Two of the four hand knobs on each battery door should not grind on the painted door when they are turned. Design the loose piece that goes between.

Datum: the knob's axis, on the door's outer face. The knob's shoulder is 16 mm across, and its M8 stem is 22 mm long under that shoulder. The stem first passes the 8 mm door; at least 10 mm of it must still be in the thread behind. Hand tightening gives about 2 kN. Other screws lie beside the knob: their washers begin 19.5 mm to one side of the line that runs from the axis toward the door's middle. The door's edge is 37 mm from the axis, the other way. The piece must not turn with the knob, and gets wet at every job. 80 a year.

A round washer would turn with the knob, so this is a long strip that lies along the door and is easily held still by hand.

The stem sets the thickness: 22 - 8 - 10 leaves 4 mm at most. I take 3 mm sheet, so 11 mm stays in the thread. The strip is 34 mm wide, which keeps its edge 2.5 mm from the neighbouring washers, and 120 mm long with round ends. A 9 mm hole for the stem lies 17 mm from one end, well inside the door's edge. The long arm reaches 103 mm toward the door's middle and has a 70 × 14 mm slot.

Under the knob's shoulder, 2 kN on about 137 mm² is 15 MPa, which stainless 304 carries easily. It needs no coat that the knob could wear through. The strip is laser-cut, tumbled so that gloves do not catch on it, and passivated.

The part in CadQuery (millimetres):

```python
"""Keeper. The slotted strip that each rear knob clamps on the door."""

import cadquery as cq

CLEAR = {3: 3.4, 4: 4.5, 5: 5.5, 6: 6.6, 8: 9, 10: 11, 12: 13.5, 16: 18, 20: 20.5}
KEEPER = (120, 34, 3)

result = (
    cq.Workplane("XY")
    .moveTo(KEEPER[1] / 2 - KEEPER[0] / 2, 0)
    .slot2D(KEEPER[0], KEEPER[1])
    .moveTo(-KEEPER[0] / 2, 0)
    .slot2D(KEEPER[0] / 2 + 10, 14)
    .moveTo(0, 0)
    .circle(CLEAR[8] / 2)
    .extrude(KEEPER[2])
)
```
